This part carries the left end of an evaporator coil of about 1.1 kg and closes the side of the air duct behind it. Datum: lower front corner of the fins' left end.

- Tubes: 7 mm, expanded to 7.3 after lacing. Nine lie 9.1 mm back, from height 5.25; nine lie 27.3 mm back, from 15.75. Pitch is 21 mm.
- Partition: its face is 75 mm back, with M4 threads 10 mm inward from the fins' end, at heights 196 and 212. Screws can be driven only from the front, over the coil's top at 189.
- Condensate tray: two ribs, topping out at height -1, 9 and 39 mm back, carry the coil. The tray's room ends 47 mm back, and its rim is at height 5.
- Foam seal: presses on the front plane, up to 19 mm outward from the fins, up to height 189.

Condensate wets the part all day. Half the coil's weight, 5.4 N, rests here. Make 2,000 a year.

The plate has to hold tubes, guide air and stand in a wet tray. I chose bare aluminium 5052-H32, 1 mm thick, because the cut edges of galvanised steel would rust there. It is laser-cut and bent to a Z.

The middle wall is 75 mm deep, twice the coil's depth, so it also shuts the side of the duct up to the partition. Its 18 holes are 7.25 mm: 0.25 mm of play for lacing, then the tubes swell to 7.3 mm and grip.

The front flange turns out 19 mm as a land for the foam and stops at the coil's top. The rear flange turns in behind the coil, where no screwdriver reaches, so the plate rises to 220 mm and has its two 5.5 mm screw holes above the coil.

Both flanges start 1 mm above the tray's rim. Only a foot 43.5 mm wide goes down between the tray's walls and stands on the ribs, so the weight doesn't hang on the screws.

The model, in build123d:

```python
"""Evaporator left plate."""

import math
from build123d import *

T = 1  # panels; every inside bend radius is one thickness
RELIEF = 1  # at the ends of bends
SEAM = 0.5  # between neighbouring edges
TAB = 19  # riveted or bolted flange, over the outside
TAB_HOLE = 11  # its holes, from the outside of the bend
M5_CLEAR = 5.5
FRONT = 3  # the case's front lips, behind the cover and its gasket
WALL_Y = 90  # the partition's cabinet-side face
SHELF_Z = 243  # top of its shelf
SHELF_LIP_Z = 254
TUBE_PITCH = 21
COLLAR_D = 7.25
ROW_PITCH = TUBE_PITCH * math.sin(math.radians(60))
BAFFLE_FITTED = 7
BAFFLE_LAYERS = 2
EVAPORATOR_Y, EVAPORATOR_Z, EVAPORATOR_TUBES = T + BAFFLE_LAYERS * BAFFLE_FITTED, 249, 9
EVAPORATOR_H = EVAPORATOR_TUBES * TUBE_PITCH
EVAPORATOR_SCREWS_Z = (445, 461)
PLATE_EDGE = 8
TRAY_Y = (FRONT + T + SEAM, 64.5)
SEAT_SIZE = (12, 1.4, 5)
RIGHT = (1, 0, 0)
FORE = (0, -1, 0)
AFT = (0, 1, 0)
UP = (0, 0, 1)


def at(x, y, z, way=UP):
    """A place whose own z points that way."""
    return Location(Plane((x, y, z), x_dir=AFT if way[0] else RIGHT, z_dir=way))


def tube_rows(count, low_row):
    """The tubes of the front and the rear row, from the fin's lower front corner."""
    return [[((row + 0.5) * ROW_PITCH, (k + (0.25 if row == low_row else 0.75)) * TUBE_PITCH) for k in range(count)] for row in (0, 1)]


EVAPORATOR_ROWS = tube_rows(EVAPORATOR_TUBES, 0)
EVAPORATOR_CIRCUIT = EVAPORATOR_ROWS[0][::-1] + EVAPORATOR_ROWS[1]


def fold(plane, points, length, t=T):
    """A strip folded along these corners of one of its faces, with the metal on the left, length wide about the plane."""
    path = [Vector(*p) for p in points]
    ways = [(b - a).normalized() for a, b in zip(path, path[1:])]
    lefts = [Vector(-way.Y, way.X) for way in ways]
    other = [p + (a + b) * (t / (1 + a.dot(b))) for p, a, b in zip(path, lefts[:1] + lefts, lefts + lefts[-1:])]
    with BuildSketch(plane, mode=Mode.PRIVATE) as section:
        Polygon(*path, *other[::-1], align=None)
        for k in range(1, len(path) - 1):
            inside, outside = (other[k], path[k]) if ways[k - 1].cross(ways[k]).Z > 0 else (path[k], other[k])
            fillet(section.vertices().sort_by_distance(inside)[0], t)
            fillet(section.vertices().sort_by_distance(outside)[0], 2 * t)
    extrude(section.sketch, amount=length / 2, both=True)


def block(xs, ys, zs, mode=Mode.ADD):
    """A box between these limits."""
    with Locations((min(xs), min(ys), min(zs))):
        Box(*[abs(b - a) for a, b in (xs, ys, zs)], align=Align.MIN, mode=mode)


def pierce(places, d, reach=5):
    with Locations(*places):
        Cylinder(d / 2, 2 * reach, mode=Mode.SUBTRACT)


def make_evaporator_right_plate():
    """Its origin is the lower front corner of the last fin. It stands in the tray and is screwed to the partition."""
    wall, low, top = WALL_Y - EVAPORATOR_Y, SHELF_LIP_Z + RELIEF - EVAPORATOR_Z, EVAPORATOR_SCREWS_Z[-1] + PLATE_EDGE - EVAPORATOR_Z
    with BuildPart() as plate:
        fold(Plane.XY.offset((low + top) / 2), [(T - TAB, wall - T), (0, wall - T), (0, 0), (TAB, 0)], top - low)
        block((0, TAB), (0, 2 * T + RELIEF), (EVAPORATOR_H, top), Mode.SUBTRACT)
        block((0, T), (2 * T + RELIEF, TRAY_Y[1] - 3 * T - EVAPORATOR_Y), (SHELF_Z + SEAT_SIZE[2] - EVAPORATOR_Z, low))
        pierce([at(0, y, z, RIGHT) for y, z in EVAPORATOR_CIRCUIT], COLLAR_D)
        pierce([at(T - TAB_HOLE, wall, z - EVAPORATOR_Z, FORE) for z in EVAPORATOR_SCREWS_Z], M5_CLEAR)
    return plate.part


right = make_evaporator_right_plate()
with BuildPart() as plate:
    mirror(right, about=Plane.YZ)

result = plate.part
```
